This is the side wall of a flameproof electronics box on a mine robot. The left and right walls do the same job.

Measure from the rear wall's outer face, forward, and from the top of the base plate, upward.

- The front wall's inner face lies 652 mm forward. It closes the end of the side wall.
- The rear wall fits between the two sides. Behind it, 18 mm is free.
- The rim that carries the lid lies 160 mm up.
- A threaded boss with a 24 mm body passes through the wall, 100 mm forward and 111 mm up. A sensor lead enters there.

The box is tested at 10 bar inside. It stands in wet coal dust. We build 100 of these walls a year.

Pressure sets the thickness. The wall is held along its base and its rim, 160 mm apart, so a strip of it sees 6 × (1 × 160²/12)/t². At 8 mm that is 200 MPa, well under the 355 MPa yield of S355. At 6 mm it would be 356 MPa. So: 8 mm plate, laser-cut and welded in, with no stiffeners.

- **Length:** 658 mm. It butts against the front wall and runs 6 mm past the rear wall, which leaves an outside corner for a fillet weld.
- **Boss hole:** 24.2 mm, so the boss drops in with 0.1 mm all round and is welded from both sides. That puts back the metal cut away.
- **One outline for both sides:** the plate is flat and has no handed feature, so the same piece, moved straight across, is the other wall.

It is painted with the finished hull.

The part in CadQuery (millimetres):

```python
"""Box side, drawn lying flat: X runs forward, Y up, Z through the plate.

The origin is the middle of the lower edge, 323 mm forward of the rear wall's outer face.
BOX_REAR, BOX_FRONT, STUB_Y, STUB_Z and HULL_BOTTOM are places on the whole robot.
"""

import cadquery as cq

WELD_PLAY = 0.2
PLATE = 8
HULL_BOTTOM = 165
HULL_H = 139
BOX_REAR = -290
BOX_FRONT = 370
BOX_H = 160
BOX_LAP = 6
SHOULDER_Z = HULL_BOTTOM + HULL_H
BOX_Z = SHOULDER_Z + PLATE
BOX_SIDE_L = BOX_FRONT - PLATE - BOX_REAR + BOX_LAP
BOX_SIDE_Y = BOX_FRONT - PLATE - BOX_SIDE_L / 2
STUB_Y = -190
STUB_Z = 423
BUSHING = 16
WALL_BOSS_RIM = 4


def boss_seat(places, thread):
    """The hole for a wall boss, at each current place of a workplane."""
    return places.hole(thread + 2 * WALL_BOSS_RIM + WELD_PLAY)


def make_box_side():
    side = (
        cq.Workplane("XY")
        .box(BOX_SIDE_L, BOX_H, PLATE, centered=(True, False, False))
        .faces(">Z")
        .workplane(origin=(0, 0, PLATE))
        .pushPoints([(STUB_Y - BOX_SIDE_Y, STUB_Z - BOX_Z)])
    )
    return boss_seat(side, BUSHING)


result = make_box_side()
```
